- Joins a levelling foot to the frame of a 910 kg machine. The foot stands beyond the end of a frame tube and to one side of it.
- Datum: the foot's axis. X points to the side cover, Y to the machine's middle, and Z = 0 is the tube's underside.
- Tube: 60 mm square, welded steel frame, from X = 51.5 to 111.5. It starts at Y = 92 and runs on along Y.
- Foot: M20 stud with a lock nut below. At the highest setting the stud's tip is level with Z = 0.
- Load: 4.5 kN upward, half the weight, when the floor is uneven.
- Room: side cover at X = 111.5, end cover at Y = -36 at the rear corner and -66 at the front.
- Used at the front and rear corners of one side, which mirror each other. Dry workshop.
- 300 a year.

The foot's force has to travel about 105 mm sideways to the tube's corner, so this is a short, thick cantilever. I cut it from 20 mm S235 plate, which welds to the frame, and tap M20 right through. All 20 mm of thread stays engaged at the highest setting, since the plate lies wholly below the tube.

The outline widens from the foot towards the tube and runs 128 mm along under it. It stands at least 8 mm out past the tube's inner side, as a ledge for the weld. The section through the tube's corner is 122 mm wide: 4,500 x 105 / (122 x 20² / 6) = 58 MPa. A 10 mm plate would see four times that, which is S235's yield.

Plasma cutting suits a flat outline of this thickness. Turned over, the same plate fits the mirrored corner. It is powder coated with the frame.

The model, in OpenSCAD:

```openscad
// Right foot plate. Z = 0 is halfway through it here, 10 mm below the tube's underside.

$fn = 96;
eps = 0.01;

HALF_W = 445;
SKIN = 1.5;
SKIN_X = HALF_W - SKIN;
FOOT_PLATE_T = 20;
RIGHT_FOOT = [332, 672];

edge = SKIN_X - 2 - RIGHT_FOOT[0];

function unit(v) = v / norm(v);
function xy(c) = [c[0], c[1]];

// A convex outline from its corners [x, y, radius].
module outline(corners) {
    n = len(corners);
    hull()
        for (i = [0 : n - 1]) {
            p = xy(corners[i]);
            r = corners[i][2];
            a = unit(xy(corners[(i + n - 1) % n]) - p);
            b = unit(xy(corners[(i + 1) % n]) - p);
            translate(p + (a + b) * r / abs(cross(a, b)))
                circle(r);
        }
}

difference() {
    linear_extrude(FOOT_PLATE_T, center = true)
        outline([
            [-33, -33, 10],
            [38, -33, 10],
            [edge, 40, 10],
            [edge, 220, 5],
            [edge - 66, 220, 5],
            [-33, 30, 10]
        ]);
    cylinder(d = 20, h = FOOT_PLATE_T + 2 * eps, center = true);
}
```
